- Purpose: closes the right end of a folded steel enclosure and gives its floor panel something to screw to.
- Datum: outer end face, bottom edge, mid-depth.
- Enclosure: 1 mm steel, 280 mm deep and 55 mm high outside. Front and rear rise 12.5 mm upright, then slope at 51° (front) and 69° (rear) to a flat top. Inside bend radii are 1 mm at the lower bends and 6 mm at the top. The joint must not show.
- Floor panel: lies under the bottom edge. M3 screws come up through it 7.5 mm inboard, 65 mm in front of and behind the middle.
- Room: a drive base standing on the panel begins 14.5 mm inboard.
- Load: the 6 kg product is lifted by its enclosure, about 15 N a screw.
- Environment: wiped with water and ethanol.
- 1,500 a year.

The enclosure is mild steel, so the cheek is 1 mm DC01 too. It can then be welded in, ground flush and powder coated with it, and the joint disappears.

Its outline is the enclosure's inside profile, 278 mm deep and 54 mm high, so it drops into the open end. One bend turns a 13 mm flange inward along the whole bottom edge. That flange stops 1.5 mm short of the drive base.

Sheet of 1 mm is too thin for a useful M3 thread. Two 4.2 mm holes therefore take clinch nuts, 7.5 mm from the outer face. This leaves 5.5 mm from each hole's centre to the flange's free edge. The blank is laser cut, with both holes clear of the bend.

The model, in CadQuery:

```python
"""Cheek right. Welded into the housing's end and ground flush; its outer face is x = 0."""

import math
import cadquery as cq

WIDTH, DEPTH, HEIGHT, SHEET = 295, 280, 55, 1
LIP, FRONT_ANGLE, BACK_ANGLE = 12.5, 51, 69
BEND_R, TOP_R = 1, 6  # inside radii
CHEEK_FLANGE = 13
CLINCH_HOLE = 4.2
COVER_SCREWS = [(x, y) for x in (-140, 140) for y in (-65, 65)]
FRONT_RUN, BACK_RUN = ((HEIGHT - LIP) / math.tan(math.radians(a)) for a in (FRONT_ANGLE, BACK_ANGLE))


def housing_inside(length):
    """The inside of the housing, seen from the side (y, z), running to -x."""
    y = DEPTH / 2
    return (
        cq.Workplane("YZ")
        .polyline([(-y, -LIP), (y, -LIP), (y, LIP), (y - BACK_RUN, HEIGHT), (FRONT_RUN - y, HEIGHT), (-y, LIP)])
        .close()
        .offset2D(-SHEET)
        .extrude(-length)
        .edges("|X")
        .edges(">Z")
        .fillet(TOP_R)
    )


def angle(leg, rise, t, r, length):
    """An L with its outer corner at the origin: one leg runs to -x, the other to +z."""
    return (
        cq.Workplane("XZ")
        .polyline([(-leg, 0), (0, 0), (0, rise), (-t, rise), (-t, t), (-leg, t)])
        .close()
        .extrude(length / 2, both=True)
        .edges(cq.selectors.NearestToPointSelector((0, 0, 0)))
        .fillet(r + t)
        .edges(cq.selectors.NearestToPointSelector((-t, 0, t)))
        .fillet(r)
    )


cheek = (
    angle(CHEEK_FLANGE, HEIGHT, SHEET, BEND_R, DEPTH)
    .intersect(housing_inside(CHEEK_FLANGE))
    .copyWorkplane(cq.Workplane("XY", origin=(0, 0, SHEET)))
    .pushPoints([(x - WIDTH / 2, y) for x, y in COVER_SCREWS if x > 0])
    .hole(CLINCH_HOLE, SHEET)
)

result = cheek
```
